- Four of these posts hold the two halves of a touchscreen housing together; 600 a year.
- The front half is a formed ABS tray with no fastening points of its own. No screw may show on its face.
- The rear half comes off for service. It has a 3.4 mm hole on each post's axis.
- Between the inner faces of the two halves: 40.2 mm.
- Post axes from the housing's centre: x ±167, y ±90 mm.
- Room: the display's edge is at x 159, and the front half's flat floor ends at x 176.
- Load: the rear half's screws, opened many times over the years, and knocks on the housing.

The post has to join the front half without a screw, so it is glued, and ABS on ABS bonds with solvent. It is cut from 12 mm rod, drilled and faced at both ends; at 600 simple round pieces a year a mould isn't worth having.

The 12 mm diameter leaves 2 mm to the display and 3 mm to the end of the flat floor. The glued end is left solid, so its whole 113 mm² carries the bond.

The length is 40.2 mm, the full distance between the halves, so a tightened screw clamps the rear half on the post and doesn't bend it. The other end has a 4 mm hole, 8 mm deep, for a melted-in M3 insert; a thread cut in ABS would wear out with repeated service. A 0.3 mm chamfer breaks that end's edge.

The model, in build123d:

```python
"""Screen boss."""

from build123d import *

SCREEN_T = 45
SCREEN_WALL = 2.4
SCREEN_BOSS_D = 12


def near(sketch, *points):
    return [sketch.vertices().sort_by_distance((*p, 0))[0] for p in points]


def half_section(*points):
    """Half the section of a turned piece from (diameter, z) corners; a third size chamfers the corner, or rounds it if negative."""
    with BuildSketch(Plane.XZ) as section:
        with BuildLine():
            Polyline(*[(d / 2, z) for d, z, *_ in points], close=True)
        make_face()
        for d, z, size in (p for p in points if len(p) == 3):
            (chamfer if size > 0 else fillet)(near(section, (d / 2, z)), abs(size))
    return section.sketch


def screen_boss_section():
    length = SCREEN_T - 2 * SCREEN_WALL
    return half_section((4, 0), (SCREEN_BOSS_D, 0, 0.3), (SCREEN_BOSS_D, length), (0, length), (0, 8), (4, 8))


with BuildPart() as post:
    revolve(screen_boss_section(), Axis.Z)

result = post.part
```
